- Job: carry the toothed outer ring of a slewing bearing on the welded deck of a heavy mobile robot, flat and centred.
- Below: the deck, 25 mm plate, with a round area of 840 mm diameter free. It has 24 M16 threads on a 750 mm circle, the first at 7.5°.
- Above: the bearing ring, bore 685.2 mm, with screws on the same circle. They reach 51 mm below the ring's lower face. The inner race turns inside it, starting 10 mm above that face.
- Inside: a torque arm on the deck reaches 212 mm from the axis.
- Load: 50 kN down with a tipping moment of 50 kNm.
- Outdoors, wet and dirty.
- 12 a year.

A slewing bearing needs a flat face, and a welded deck isn't flat. So the seat is a separate S355 ring, plasma-cut, drilled, welded to the deck and only then faced. One machined ring is far less work than a machined deck.

It measures 790 mm outside and 640 inside, which leaves room for welds at both edges and clears the torque arm. The face lies 27 mm above the deck. Of the 51 mm of screw, 24 mm then bite in the deck's threads, 1.5 times the diameter. Facing leaves a pilot of 685 mm, 3 mm high, that centres the bearing with 0.1 mm of play all round and stays 7 mm below the inner race.

The 24 holes are 17.5 mm. The moment lifts the worst screw with 4 × 50,000 / (24 × 0.75) = 11 kN, little for an M16. For welding, M16 screws through some of these holes hold the seat down in the deck's own threads. It has no smaller clamp holes beside them, because the deck has no threads for those and they would hold nothing.

The model, in CadQuery:

```python
"""Deck seat."""

import cadquery as cq

CLEAR = {3: 3.2, 4: 4.5, 6: 6.6, 8: 9, 10: 11, 12: 13.5, 16: 17.5, 20: 22, 24: 26}
RACE_D = 685
SEAT_HEIGHT = 27
PILOT = 3
DECK_SEAT = (790, RACE_D, 640)


def ring_seat(outside, pilot, inside):
    return (
        cq.Workplane("XY")
        .circle(outside / 2)
        .circle(inside / 2)
        .extrude(SEAT_HEIGHT)
        .union(
            cq.Workplane("XY")
            .circle(pilot / 2)
            .circle(inside / 2)
            .extrude(SEAT_HEIGHT + PILOT)
        )
        .cut(
            cq.Workplane("XY")
            .polarArray(750 / 2, 7.5, 360, 24)
            .circle(CLEAR[16] / 2)
            .extrude(SEAT_HEIGHT + PILOT)
        )
    )


result = ring_seat(*DECK_SEAT)
```
